Body of a Type 2 socket (IEC 62196-2) for an outdoor charger, 32 A, 400 V. Datum in mm: rim centre, z inward, y toward the flat.
- Power contacts: 8 mm sleeves, 9.4 × 2 collars ending at z 38, O-rings 8 × 1. Places (0, 0), (±16, 0), (±8, −13.9); mouths z 12. The one at (0, 0) sits 2 further forward.
- Pilot contacts: 4.5 mm sleeves, 5.9 × 2 collars, O-rings 4.5 × 1, at (±8, 11.2).
- Rear plate: face z 38, screws 2.9 at (±29, ±10.5).
- Housing wall: z 11–13.5, its hole 2.6 outside the well's outline; 3 mm foam behind it.
- Lock pin: 4 mm, z 23, through the flat, stroke 5; rod seal 8 × 2. Its slider is 10 wide, z 25.5–30, and travels between y 23.5 and 36.5; its hub round the pin is 7.8 mm, z 19.1–26.9.
- Lock motor: 12 × 10, front face z 38, centred on (0, 30.5). Lock switch: 6.5 × 13.3, z 32.7–38, centred on (−8.9, 30.5). Both are stopped from the front by this part.

The plug pushes and pulls with 100 N. Make 100,000 a year.

The standard fixes the well, 35.5 mm deep, and the tubes that end 8 mm below its rim. Glass-filled, flame-retardant PBT holds those shapes beside warm contacts. Moulding it with 0.5° draft keeps the plug's fit close.

The well wall is 2.2 mm. A 2.5 mm flange starts at z 15.5, which leaves 2 mm for the 3 mm foam, a squeeze of one third.

Each contact drops in from behind. Its passage widens near the back so that the 1 mm O-ring sits in a 0.8 mm gap, squeezed by 20%. The hole in front is only 0.6 mm wider than the plug's pin, so a finger stays out.

On the flat, a thick pad carries the pin's 4.2 mm bore and a pocket for the rod seal. Two rails guide the slider with 0.2 mm of play, and two side walls with 0.3 mm a side, since their draft widens the gap. One slide forms the whole bore; everything else draws along the well's axis.

CAD program (CadQuery, mm):

```python
"""Socket insert."""

from math import atan, atan2, degrees, hypot, radians, tan
import cadquery as cq

WALL, DRAFT, ROOT_R = 2.5, 0.5, 0.8
PILOT = 2.4
BOSS = 7
WELL_R, WELL_FLAT, WELL_DEPTH, TUBE_Z = 26, 19, 35.5, 8
POLES = {"PE": (0, 0), "N": (-16, 0), "L1": (16, 0), "L2": (8, -13.9), "L3": (-8, -13.9)}  # from the front, CP, L1 and L2 are on the left
PILOTS = {"CP": (8, 11.2), "PP": (-8, 11.2)}
POWER = dict(pin=6, tube=13.6, sleeve=8)
SIGNAL = dict(pin=3, tube=9.1, sleeve=4.5)
SLEEVE_Z = 12
BACK_Z = 38
EARTH_LEAD = 2
COLLAR_T = 2
CORD = 1
WELL_WALL = 2.2
WELL_CHAMFER = 0.7
FLANGE_Z = 15.5
FLANGE_W = 6
RETAINER_SCREWS = [(x, y) for x in (-29, 29) for y in (-10.5, 10.5)]
PIN_D = 4
PIN_Z = 23
THROW = 2.5
MOTOR_Y = 30.5
CARRIAGE_W = 10
CARRIAGE_Z = 25.5
PLAY = 0.2
SEAL_Y = 21.2
SWITCH = (6.5, 13.3, 5.3)


def level(z):
    return cq.Workplane("XY", origin=(0, 0, z))


def across(y):
    """The plane at height y, with X and Z as its axes; it faces down."""
    return cq.Workplane("XZ", origin=(0, y, 0))


def cored_hole(d, depth):
    """A drafted pilot hole, down from the origin."""
    slope = tan(radians(DRAFT))
    return cq.Solid.makeCone(d / 2 - (depth - 4) * slope, d / 2 + 4 * slope, depth, pnt=cq.Vector(0, 0, -depth))


def dee(grow, corner=None):
    """The well's outline, grown all round."""
    r, flat = WELL_R + grow, WELL_FLAT + grow
    return (
        cq.Sketch()
        .circle(r)
        .push([(0, flat + r)])
        .rect(3 * r, 2 * r, mode="s")
        .reset()
        .vertices(">Y")
        .fillet(corner or max(2 + 2 * grow, 1))
        .reset()
    )


def lock_bore():
    bore = across(WELL_FLAT - 0.5).center(0, PIN_Z).circle((PIN_D + PLAY) / 2).extrude(-40)
    return bore.union(across(SEAL_Y).center(0, PIN_Z).circle(8 / 2).extrude(-40))


flange_back = FLANGE_Z + WALL
body = (
    level(FLANGE_Z).placeSketch(dee(FLANGE_W)).extrude(WALL)
    .union(level(FLANGE_Z).pushPoints(RETAINER_SCREWS).circle(BOSS / 2).extrude(WALL))
    .union(level(FLANGE_Z).placeSketch(dee(WELL_WALL)).extrude(-FLANGE_Z, taper=DRAFT))
)
back = dee(WELL_WALL).push(RETAINER_SCREWS).circle(BOSS / 2).reset()
for x, y in RETAINER_SCREWS[:2]:
    back = back.rect(2 * hypot(x, y), BOSS, angle=degrees(atan2(y, x)))
body = body.union(level(flange_back).placeSketch(back.clean()).extrude(BACK_Z - flange_back, taper=DRAFT))

# on the flat: the seal's pad, ribs and walls that guide the carriage and stop motor and switch
side = CARRIAGE_W / 2 + PLAY
for x, width, top, end in ((0, 2 * side + 1, SEAL_Y + 2.1, PIN_Z + 5.5), (side + 1, 2, MOTOR_Y + THROW, BACK_Z), (-side - 1, 2, MOTOR_Y + THROW, BACK_Z - SWITCH[2] - PLAY),
                           (side, 2, MOTOR_Y + 2.2, CARRIAGE_Z - PLAY), (-side, 2, MOTOR_Y + 2.2, CARRIAGE_Z - PLAY)):
    body = body.union(
        level(flange_back)
        .center(x, (top + WELL_FLAT) / 2)
        .rect(width, top - WELL_FLAT)
        .extrude(end - flange_back, taper=DRAFT)
    )

hollow = level(0).placeSketch(dee(0)).extrude(WELL_DEPTH, taper=DRAFT).faces(">Z").edges().fillet(ROOT_R)
chamfer = (
    level(0)
    .placeSketch(dee(WELL_CHAMFER, corner=2 + WELL_CHAMFER))
    .extrude(3 * WELL_CHAMFER, taper=degrees(atan(2 / 3)))
)
body = body.cut(hollow).cut(chamfer).cut(lock_bore())

for name, at in (POLES | PILOTS).items():
    size, lead = POWER if name in POLES else SIGNAL, EARTH_LEAD * (name == "PE")
    tube = level(TUBE_Z).center(*at).circle(size["tube"] / 2).extrude(WELL_DEPTH - TUBE_Z, taper=-DRAFT)
    # mouth for the pin, room for the sleeve, seat for O-ring and collar with its lead-in
    mouth, room, seat = size["pin"] / 2 + 0.3, size["sleeve"] / 2 + 0.15, size["sleeve"] / 2 + 0.8 * CORD
    lip, step = SLEEVE_Z - lead - 0.3, BACK_Z - lead - COLLAR_T - 1.5 * CORD
    bore = (
        cq.Workplane("XZ", origin=(*at, 0))
        .polyline([(0, TUBE_Z), (mouth, TUBE_Z), (mouth + 0.05, lip), (room, lip), (room + 0.2, step), (seat, step),
                   (seat + 0.05, BACK_Z - 0.8), (seat + 0.4, BACK_Z), (0, BACK_Z)])
        .close()
        .revolve(360, (0, 0, 0), (0, 1, 0))
    )
    body = body.union(tube).cut(bore)

for x, y in RETAINER_SCREWS:
    body = body.cut(cq.Workplane(obj=cored_hole(PILOT, BACK_Z - flange_back)).translate((x, y, BACK_Z)))

result = body
```
